The nose of our robotic mower needs a guard that takes the scrapes from walls and stones in place of the painted-looking body. Datum: ground under the rear axle's middle; nose toward −x.

It lies on the body's skirt, which runs from z 29 to 71 round the nose, rises to 76 along the sides, and leans inward 0.045 mm per mm of height. At z 29 the skirt's corners, before rounding, are x/y −430/0, −406/±114, −333/±164, −245/±179 and −170/±189; from there it runs straight back. Separate end plates, 3 mm thick, begin at x −138.5.

The skirt has 5 mm holes for M4 screws at x −417 (both sides, z 42), −155 (both sides, z 49), −294 (left, z 42) and −267 (right, z 49).

Stalled wheels push with about 100 N. Keep between z 20 and 80, and within 8 mm of the skirt. Sun, rain, frost; 30,000 a year.

One piece round the whole nose leaves no joint where most contacts happen. I choose PP, which bends and recovers when it is struck, and mould it to the skirt's shape so that the skirt backs it and takes the 100 N. It has to be an impact copolymer with a UV stabiliser: plain PP turns brittle near 0 °C and cracks in the sun.

The strip is 3 mm thick, level with the end plates, and stops 0.5 mm short of them. It runs from z 26 to 72, so it covers the skirt's lower edge by 3 mm and meets a low stone before the body does.

Six grooves, 0.8 mm deep, divide the face into seven ribs and leave 2.2 mm of wall. Scrapes then fall on the ribs' crests and show less. The screws' pan heads stand 3.1 mm above the crests, though, and along a flat wall those at x −155 rub before the ribs do. So the six holes must get 90° countersinks, square to the skirt, for countersunk M4 screws: their heads are 2.7 mm high and sink into the 3 mm strip, and the slides can still draw the cones.

The strip wraps round three sides, so three straight slides form its face. The six screw holes lie along x or y, not square to the slanting skirt, so that those slides can draw them; at 5 mm they leave the M4 screws room to tilt.

The model, in build123d:

```python
"""Bumper strip."""

import math
from build123d import *

SIDES = (-1, 1)
SKIRT_Z = 29
SKIRT_LEAN = 0.045
SKIRT = [(-430, 0), (-406, 114), (-333, 164), (-245, 179), (-170, 189), (-92, 189), (-45, 172), (30, 172), (112, 170), (128, 104), (142, 0)]
SHELL_BLENDS = ([50, 16, 12, 30, 6, 10, 30, 30, 12, 16, 40], [0, 0, 0, 4, [2, 2, 2, 2, 2, 2, 3, 4, 12, 16, 16], 2, 2.5, 1.2, 0])
STRIP_Z, STRIP_T, STRIP_RIBS, GROOVE, STRIP_END = (26, 72), 3, 7, 0.8, -139
STRIP_SCREWS = {-1: [(2, -294, 42), (4, -155, 49)], 1: [(2, -267, 49), (4, -155, 49)]}  # for each side: facet of the skirt, x, z
NOSE_STRIP_SCREW = (0, -417, 42)


def both_sides(half):
    """A loop from its half: the first and last point lie on the middle plane."""
    return [*half, *((p[0], -p[1], *p[2:]) if isinstance(p, tuple) else p for p in half[-2:0:-1])]


def blended(points, blends, closed):
    """Each corner of a polygon as the three poles of its blend, and the poles of every span."""
    poles, spans, n = [], [], len(points)
    for i, (p, size) in enumerate(zip(points, blends)):
        if poles:
            spans.append([len(poles) - 1, len(poles)])
        if size:
            a, b = (p + (q - p) * min(size / (q - p).length, 0.45) for q in (points[i - 1], points[(i + 1) % n]))
            spans.append([len(poles), len(poles) + 1, len(poles) + 2])
        poles += [a, p, b] if size else [p]
    return poles, spans + [[len(poles) - 1, 0]] * closed


def inset(net, depth):
    """The net moved inward by a wall's thickness. Its first and last loop stay flat."""
    n, moved = len(net[0]), []
    middle = sum((p for loop in net for p in loop), Vector()) / (n * len(net))
    swept = sum((net[k][i] - middle).dot((net[k][(i + 1) % n] - net[k][i]).cross(net[k + 1][i] - net[k][i])) for k in range(len(net) - 1) for i in range(n))
    for k, loop in enumerate(net):
        moved.append([])
        for i, p in enumerate(loop):
            along = [p - loop[i - 1], loop[(i + 1) % n] - p]
            across = [p - net[k - 1][i]] * (k > 0) + ([net[k + 1][i] - p] if k + 1 < len(net) else [])
            normals = [a.cross(b).normalized() * -math.copysign(1, swept) for a in along for b in across]
            if k in (0, len(net) - 1):
                cap = sum((loop[j - 1].cross(loop[j]) for j in range(n)), Vector()).normalized() * math.copysign(1, swept) * (-1 if k else 1)
                normals += [cap, cap]
            x, y, z = (sum((m * m.dot(e) for m in normals), e * 0.03) for e in (Vector(1, 0, 0), Vector(0, 1, 0), Vector(0, 0, 1)))
            b = sum(normals, Vector()) * depth
            step = (y.cross(z) * b.X + z.cross(x) * b.Y + x.cross(y) * b.Z) / x.dot(y.cross(z))
            moved[-1].append(p + step + cap * (depth - step.dot(cap)) if k in (0, len(net) - 1) else p + step)
    return moved


def skin(net, round_blends, cross_blends, depth=0):
    """A sculpted solid: a loft through the loops of a net, with every crease blended and both ends flat."""
    net = [[Vector(p) for p in loop] for loop in net]
    for k in (0, -1):
        normal = sum((net[k][j - 1].cross(p) for j, p in enumerate(net[k])), Vector()).normalized()
        level = sum(p.dot(normal) for p in net[k]) / len(net[k])
        net[k] = [p + normal * (level - p.dot(normal)) for p in net[k]]
    loops = [blended(loop, round_blends, True) for loop in (inset(net, depth) if depth else net)]
    corner = [i for i, size in enumerate(round_blends) for _ in range(3 if size else 1)]
    sizes = [[b[k] if isinstance(b, list) else b for b in cross_blends] for k in corner]
    columns = [blended([poles[i] for poles, _ in loops], size, False) for i, size in enumerate(sizes)]
    faces = [Face.make_bezier_surface([[columns[i][0][j] for j in up] for i in span]) for span in loops[0][1] for up in columns[0][1]]
    for poles, spans in (loops[0], loops[-1]):
        faces.append(Face(Wire([Edge.make_bezier(*(poles[i] for i in span)) for span in spans])))
    return Solid(Shell(faces))


def mitred(points, i, out):
    """Corner i of a clockwise outline, with both its sides moved outward."""
    a, p, b = (Vector(*points[k % len(points)][:2]) for k in (i - 1, i, i + 1))
    m, n = (Vector(-t.Y, t.X).normalized() for t in (p - a, b - p))
    return p + (m + n) * (out / (1 + m.dot(n)))


def rod(start, way, d, length):
    return Solid.make_cylinder(d / 2, length, Plane(origin=start, z_dir=way))


def skirt_point(i, z, out=0):
    """Corner i of the skirt at height z."""
    p = mitred(both_sides(SKIRT), i, out - SKIRT_LEAN * (z - SKIRT_Z))
    return p.X, p.Y, z


def on_skirt(facet, side, z, x):
    """The plane of a facet of the skirt, with its origin at x and z, and its normal outward."""
    a, b, c = (Vector(p[0], side * p[1], p[2]) for p in (skirt_point(facet, z), skirt_point(facet + 1, z), skirt_point(facet, z + 10)))
    share = (x - a.X) / (b.X - a.X)
    return Plane(origin=a + (b - a) * share, x_dir=b - a, z_dir=(c - a).cross(b - a) * side)


STRIP_SEATS = [on_skirt(f, s, z, x) for s in SIDES for f, x, z in STRIP_SCREWS[s]]
NOSE_SEATS = [on_skirt(f, s, z, x) for s in SIDES for f, x, z in [NOSE_STRIP_SCREW]]


def skirt_holes(seats, depth, reach=10):
    """Screw holes at a depth under the skirt's face; each lies along x or y, as a slide draws it."""
    ways = [Vector(round(s.z_dir.X), round(s.z_dir.Y), 0) for s in seats]
    return [rod(s.origin - s.z_dir * depth - way * 5, way, 5, reach) for s, way in zip(seats, ways)]


def strip_body(section):
    """A section, as (out from the skirt, z), run round the nose."""
    end = lambda out, z: (STRIP_END, skirt_point(4, z, out)[1], z)
    half = [[skirt_point(i, z, out) for out, z in section] for i in range(5)] + [[end(*p) for p in section]]
    net = [[(x, -y, z) for x, y, z in loop] for loop in half[:0:-1]] + half
    return skin(net, [0] * len(section), [0, *SHELL_BLENDS[0][4:0:-1], *SHELL_BLENDS[0][:5], 0])


low, high = STRIP_Z
pitch = (high - low) / STRIP_RIBS
grooves = [(out, low + k * pitch + dz) for k in range(1, STRIP_RIBS) for out, dz in ((STRIP_T, -1), (STRIP_T - GROOVE, 0), (STRIP_T, 1))]
with BuildPart() as strip:
    add(strip_body([(0.04, low), (STRIP_T - 1, low), (STRIP_T, low + 1), *grooves, (STRIP_T, high - 1.5), (STRIP_T - 1.5, high), (0.04, high)]))
    add(skirt_holes(STRIP_SEATS + NOSE_SEATS, -STRIP_T / 2), mode=Mode.SUBTRACT)

result = strip.part
```
